Inside a pool cleaner, a thin pipe hangs in a wider one, and something has to fix it lengthwise and in the middle. The ring of water between them carries the pressure signal that makes the valve beat, so at least 150 mm² must stay open past the piece.

Take the outer pipe's end face as z = 0, in mm. That face runs from 34 to 37.3 across. The inner pipe is 29 across, with a groove from z -0.05 to 3.05 between two ridges of 30.8, and ends at z 18. A nut comes down over both: its flat web lands at z 3, with a hole of 34.6, and its bore round the piece narrows to 38.3.

A blocked inlet pulls the inner pipe with 20 N. The owner takes the piece off and puts it back with bare fingers, from above. Chlorinated water.

A split ring can spring over the pipe's top ridge and still be rigid once the nut shuts it in. I mould it in PP, which bears repeated flexing and chlorine.

The ring is 37.8 mm outside and 34 inside, so it rests on the outer pipe's end and fits the nut's bore with about 0.2 mm a side. It is 3 mm thick, to be clamped by the web. A 2 mm slit lets it open.

Four lugs, each 6° long, reach in to 29.2 mm and drop into the groove. They move out by only 0.8 mm each to pass the ridge. The ridges lie right against the lugs, so between them (336/360) x π x (17² - 15.4²) = 152 mm² stays open.

That is just over the 150 mm² that the valve needs. Lugs of 24° would leave only (264/360) x π x (17² - 15.4²) = 119 mm², which is 31 mm² short.

The lugs meet the upper ridge on about 5 mm² and the lower one, where their tips are bevelled, on 3.8 mm², so 20 N gives at most 5.3 MPa, far below PP's yield of about 30 MPa. The slit lies between two lugs, so none is cut.

The part in FreeCAD (millimetres):

```python
"""Locator. It springs open over the inner pipe's top ridge at a finger's push. Its lugs hold the pipe both ways, and are narrow to leave the ring gap open."""

import FreeCAD as App
import Part
from FreeCAD import Vector

PIPE_TOP_BORE_R = 17
LOCATOR_R, LOCATOR_T, LOCATOR_SLIT, LOCATOR_LUGS, LOCATOR_LUG_ARC = 18.9, 3, 2, 4, 6
INNER_R = 14.5

O, Z = Vector(0, 0, 0), Vector(0, 0, 1)


def outline(corners):
    """A polygon on the XZ plane."""
    points = [Vector(x, 0, z) for x, z in corners]
    return Part.Face(Part.makePolygon(points + points[:1]))


tip = INNER_R + 0.1
locator = Part.makeCylinder(LOCATOR_R, LOCATOR_T).cut(Part.makeCylinder(PIPE_TOP_BORE_R, LOCATOR_T))
locator = locator.rotated(O, Z, 180)  # the seam falls in the slit
locator = locator.cut(Part.makeBox(2 * LOCATOR_R, LOCATOR_SLIT, LOCATOR_T, Vector(-2 * LOCATOR_R, -LOCATOR_SLIT / 2, 0)))

lug = outline([(tip + 0.2, 0), (PIPE_TOP_BORE_R + 1, 0), (PIPE_TOP_BORE_R + 1, LOCATOR_T), (tip, LOCATOR_T), (tip, 0.3)])
lugs = []
for k in range(LOCATOR_LUGS):
    start = (k + 0.5) * 360 / LOCATOR_LUGS - LOCATOR_LUG_ARC / 2
    lugs.append(lug.rotated(O, Z, start).revolve(O, Z, LOCATOR_LUG_ARC))

result = locator.multiFuse(lugs).removeSplitter()
Part.show(result)
```
